Design the upright in the middle of a machine stand's leg. There are two legs to a machine, so 400 a year.

Heights are from the post's lower end, which stands on a foot 60 wide; the castors touch the floor 105 mm below. At 396 a flat plate, 60 wide, lies on top and carries half a cabinet, 75 kg. Thin side sheets of the leg are welded on at front and back, with their outer faces 58 apart and their edges 20 mm from the leg's centre line.

A stretcher joins the two legs. Its end plate, 40 wide, bears on the post's inner side and is held by two M10 bolts that run across the machine at heights 138 and 258. A sleeve of 15.9 outside diameter and 60 length surrounds each bolt. Somebody pushing the machine sideways puts 150 N on each leg at the floor.

Weight hardly matters here: 735 N on a tube of about 380 mm² is 2 MPa. The sideways push decides. If the stretcher takes none of the bending, the push bends the post with 150 × 363 = 54 N m at the upper bolt, 363 mm above the floor, and with 150 × 501 = 75 N m at the top.

I take 60 x 40 steel tube with 2 mm walls, its 60 mm side across the machine, where the bending is. Its section modulus is about 6,200 mm³, and 4,400 mm³ with the bolt hole cut out, so the stress is 12 MPa at either place. The 40 mm side puts the tube's faces exactly where the leg's sheets end, and gives the stretcher's plate its full width to bear on.

The tube is sawn square to 396. Two 16 mm holes go through both narrow walls, 60 above and below the middle, for the 15.9 mm sleeves. Welded in, these carry the pull of the M10 bolts, which would otherwise dent the walls. Being alike at both ends, the post can't be fitted upside down. S235 welds without preparation; powder coating follows.

The post needs vents for that: the foot, the top plate and the welded sleeves close it, and in the oven hot air and any trapped rinse water would otherwise force their way out through the welds. So two 6.5 mm holes go through the narrow wall that faces the stretcher, 15 mm from each end, clear of the stretcher's plate and of the welds at the ends. After the rinse the leg is tipped with this wall down, which drains the post, and then hung upright, which drains the foot through the hole in its underside. At the upper vent the push bends the post with 150 × 486 = 73 N m; the section modulus there is about 5,700 mm³, and the stress 13 MPa.

CAD program (build123d, mm):

```python
"""Leg post. Its origin is its middle, 198 above its lower end; x runs across the machine, toward the stretcher."""

from functools import cache
from build123d import *

STAND_TUBE = (60, 40)
TUBE_WALL = 2
TUBE_CORNER = 3
LEG_H = 400
LEG_TOP = 4
LEG_WEB = LEG_H - LEG_TOP
STRETCHER_BOLT = 60
POST_HOLE = 16
VENT = 6.5
VENT_IN = 15  # from each end
X, Y, Z = (1, 0, 0), (0, 1, 0), (0, 0, 1)
SIDES = (-1, 1)
CUT = Mode.SUBTRACT
CENTRE = ((0, 0),)


def about(size, middle=0):
    return middle - size / 2, middle + size / 2


def across(axis, where):
    return {X: Plane.YZ.offset(where), Y: Plane.XZ.offset(-where), Z: Plane.XY.offset(where)}[axis]


def rods(axis, span, d, points=CENTRE, mode=Mode.ADD):
    with BuildSketch(across(axis, span[0])) as circles:
        with Locations(*points):
            Circle(d / 2)
    extrude(circles.sketch, span[1] - span[0], dir=axis, mode=mode)


def holes(axis, span, d, points=CENTRE):
    rods(axis, span, d, points, CUT)


def pads(axis, span, size, radius=0, points=CENTRE, mode=Mode.ADD):
    """Rectangles with round corners; slots, if the radius is half their width."""
    with BuildSketch(across(axis, span[0])) as shapes:
        with Locations(*points):
            if not radius:
                Rectangle(*size)
            elif 2 * radius < min(size):
                RectangleRounded(*size, radius)
            else:
                SlotOverall(max(size), min(size), rotation=90 * (size[1] > size[0]))
    extrude(shapes.sketch, span[1] - span[0], dir=axis, mode=mode)


def windows(axis, span, size, radius=0, points=CENTRE):
    pads(axis, span, size, radius, points, CUT)


def box_tube(axis, span, size):
    pads(axis, span, size, TUBE_CORNER)
    windows(axis, span, [s - 2 * TUBE_WALL for s in size], TUBE_CORNER - TUBE_WALL)


@cache
def make_leg_post():
    with BuildPart() as post:
        box_tube(Z, about(LEG_WEB), STAND_TUBE)
        holes(X, about(STAND_TUBE[0]), POST_HOLE, [(0, s * STRETCHER_BOLT) for s in SIDES])
        holes(X, (0, STAND_TUBE[0] / 2), VENT, [(0, s * (LEG_WEB / 2 - VENT_IN)) for s in SIDES])  # only in the wall that faces the stretcher
    return post.part


result = make_leg_post()
```
